- Function: solid insulation of a 15 kV submersible elbow, and its seal on bushing and cable.
- Datum: probe axis X and cable axis Z cross at 0.
- Live insert inside: radius 19.5 at x = −42 to 15 at x = 13.5; leg radius 13 to z = −81.
- Earthed shield outside: inner radius 28.5, leg 22, closing on the cable at z = −168; rim at x = −110, 62 mm across. Its 13 mm fill port leans 26° from Z and ends 37.5 mm out. Its back, in which the foot of a steel pulling eye is buried, is curved inside to radius 27.5 about Z.
- Bushing: 67 mm shoulder with its face at x = −116.5; cone from 42 mm there to 33 at x = −42.
- Cable insulation: 18 mm.
- Test point, z = −56: metal spool on an axis along X, from x = 21.5 to 36.5, in a 30 mm opening. A cap with catches closing to 30 mm must snap on here.
- 8.3 kV continuous, 95 kV impulse; 50,000 a year.

Any air left between insert and shield would break down, so clay-filled EPDM is injected between them and cures in place, bonded to both. On the leg it is 9 mm thick: at impulse, 95/(13 × ln(22/13)) gives 13.9 kV/mm at the insert, against 25 for the compound.

The socket is moulded 40 to 31 mm, 2 mm under the bushing, so that it stretches on and drives out the air. The cuff has a 65 mm bore for the 67 mm shoulder and a 3 mm wall, and laps over the shield's rim. The 16 mm cable bore grips 18 mm insulation along 87 mm between insert and shield.

At the test point, the rubber forms a 30 mm boss round the spool. It ends in a 34 mm bead with a sloped back, behind which the cap's catches snap. The plug left in the fill port stops 2.5 mm short of the port's outer end, and conducting paint on it closes the screen.

The model, in CadQuery:

```python
"""Insulation."""

import cadquery as cq

STACK_S3, STACK_S6, SOCKET_DEPTH = 86, 30, 96
FLOOR_X = -STACK_S6
CUFF_X = FLOOR_X - SOCKET_DEPTH
BUSHING_FOOT_R, BUSHING_NOSE_R = 21, 16.5
BUSHING_SHOULDER_R, SOCKET_SQUEEZE = 33.5, 1  # the socket is moulded smaller than the bushing, and stretches over it
CUFF_R, CUFF_BORE_R, CUFF_LENGTH, CUFF_DEPTH = 35.5, BUSHING_SHOULDER_R - SOCKET_SQUEEZE, 18.5, 9.5
MOUTH_X, MOUTH_R, NOSE_R = CUFF_X + CUFF_DEPTH, BUSHING_FOOT_R - SOCKET_SQUEEZE, BUSHING_NOSE_R - SOCKET_SQUEEZE
WALL = 2.5  # the shield's, thin enough to stretch off its cores
SHIELD_X = -110
KNEE_X = -25
HEAD_R, BACK_R, KNEE_BLEND, CROTCH_BLEND = 31, 23.5, 150, 5
LEG_R = 24.5
TAIL_Z = -168
PORT_ANGLE = 26
PORT_TOP = 37.5
PORT_BORE_R = 6.5
PORT_LIP = 2.5
FIN_X = FLOOR_X + STACK_S3
BORE_R = 8
STRESS_CONE_Z, STRESS_CONE_R = -79, 10.5
RUN_OUT, RUN_OUT_BLEND = 4.5, 15  # the stress cone curves down onto the bore, steeply enough for its edge to fill
HEEL_FROM, HEEL_TO, HEEL_X, HEEL_R = (12, 23.5), 20, 27.5, 18.5
INSERT_X, INSERT_BACK_X, INSERT_Z = -42, 13.5, -81
INSERT_R, INSERT_BACK_R, INSERT_LEG_R, INSERT_BLEND = 19.5, 15, 13, 6
TEST_Z = -56
BOSS_R, BOSS_X, BEAD_R, BEAD_X, BEAD_SLOPE = 15, 32.5, 17, 30, 1
ELECTRODE_X, ELECTRODE_LENGTH, ELECTRODE_D, FLANGE_D, FLANGE = 21.5, 15, 15.5, 22, 1.2
BURIED_FLANGE_D = 25.5
EDGE = 0.5
TEST_POINT = (0, 0, TEST_Z)
AXIS_X, AXIS_Z = (1, 0, 0), (0, 1, 0)  # in the XZ workplane


def outline(*corners):
    """A face in the plane of symmetry through corners (x, z); a third number rounds that corner."""
    points = [corner[:2] for corner in corners]
    face = cq.Sketch().polygon(points + points[:1])
    for x, z, radius in (corner for corner in corners if len(corner) == 3):
        face = face.reset().vertices(cq.selectors.NearestToPointSelector((x, z, 0))).fillet(radius)
    return face.reset()


def turned(axis, *corners):
    return cq.Workplane("XZ").placeSketch(outline(*corners)).revolve(360, (0, 0, 0), axis)


def elbow(head, leg, blend):
    """A head about X and a leg about Z, blended where they meet."""
    # the seam between them lies wholly below the head's axis
    seam = cq.selectors.BoxSelector((-40, -40, -40), (40, 40, 0), boundingbox=True)
    return head.union(leg).edges(seam).fillet(blend)


def saddle(inner_r, outer_r, half):
    """Half a tube about the cable's axis, behind the head."""
    return (
        cq.Workplane("XY")
        .workplane(offset=-half)
        .moveTo(0, -outer_r)
        .threePointArc((outer_r, 0), (0, outer_r))
        .lineTo(0, inner_r)
        .threePointArc((inner_r, 0), (0, -inner_r))
        .close()
        .extrude(2 * half)
    )


def shield_room():
    """What the shield encloses: head, leg and stress cone. The heel is curved to lie under the eye's foot."""
    head_r, leg_r = HEAD_R - WALL, LEG_R - WALL
    head = turned(AXIS_X, (SHIELD_X, 0), (SHIELD_X, head_r), (KNEE_X, head_r, KNEE_BLEND), (*HEEL_FROM, 10),
                  (HEEL_TO, HEEL_R, 8), (HEEL_X, HEEL_R), (HEEL_X, 0))
    leg = turned(AXIS_Z, (0, 0), (leg_r, 0), (leg_r, STRESS_CONE_Z, 60), (STRESS_CONE_R, TAIL_Z + RUN_OUT, RUN_OUT_BLEND),
                 (BORE_R, TAIL_Z), (0, TAIL_Z))
    return elbow(head, leg, CROTCH_BLEND).cut(saddle(HEEL_X, FIN_X, BACK_R))


def insert_body():
    """The outside of the insert, rounded all over because it is live."""
    head = turned(AXIS_X, (INSERT_X, 0), (INSERT_X, INSERT_R, 2), (INSERT_BACK_X, INSERT_BACK_R, INSERT_BLEND), (INSERT_BACK_X, 0))
    leg = turned(AXIS_Z, (0, 0), (INSERT_LEG_R, 0), (INSERT_LEG_R, INSERT_Z, 3), (0, INSERT_Z))
    return elbow(head, leg, INSERT_BLEND)


def make_electrode():
    x0, x1, r, waist = ELECTRODE_X, ELECTRODE_X + ELECTRODE_LENGTH, FLANGE_D / 2, ELECTRODE_D / 2
    buried_r = BURIED_FLANGE_D / 2
    # a spool: one flange is buried in the insulation, the other meets the cap
    return turned(AXIS_X, (x0, 0), (x0, buried_r - EDGE), (x0 + EDGE, buried_r), (x0 + FLANGE, buried_r), (x0 + FLANGE, waist),
                  (x1 - FLANGE, waist), (x1 - FLANGE, r), (x1 - EDGE, r), (x1, r - EDGE), (x1, 0))


def cuff():
    """The cuff laps over the shield's rim."""
    end_x = CUFF_X + CUFF_LENGTH
    return turned(AXIS_X, (CUFF_X, 0), (CUFF_X, CUFF_R, 1), (end_x, CUFF_R, 2.5), (end_x, HEAD_R), (SHIELD_X, HEAD_R), (SHIELD_X, 0))


def test_boss():
    """The test point's boss, with the bead that holds the cap."""
    return turned(AXIS_X, (0, 0), (0, BOSS_R), (BEAD_X - BEAD_SLOPE, BOSS_R), (BEAD_X, BEAD_R, EDGE),
                  (BOSS_X, BEAD_R, 2), (BOSS_X, 0)).translate(TEST_POINT)


def bushing_socket():
    """The socket as moulded, for the bushing's shoulder and cone, IEEE 386."""
    return turned(AXIS_X, (CUFF_X, 0), (CUFF_X, CUFF_BORE_R), (MOUTH_X, CUFF_BORE_R, 1), (MOUTH_X, MOUTH_R, 2),
                  (INSERT_X, NOSE_R), (INSERT_X, 0))


def cable_bore():
    return turned(AXIS_Z, (0, INSERT_Z), (BORE_R, INSERT_Z), (BORE_R, TAIL_Z), (0, TAIL_Z))


# plug left in the fill port: conducting paint on its end closes the screen
plug = (
    cq.Workplane("XY")
    .circle(PORT_BORE_R)
    .extrude(PORT_TOP - PORT_LIP)
    .rotate((0, 0, 0), (0, 1, 0), PORT_ANGLE)
)

insulation = shield_room().union(cuff()).union(test_boss()).union(plug)
for room in (make_electrode().translate(TEST_POINT), insert_body(), bushing_socket(), cable_bore()):
    insulation = insulation.cut(room)

result = insulation
```
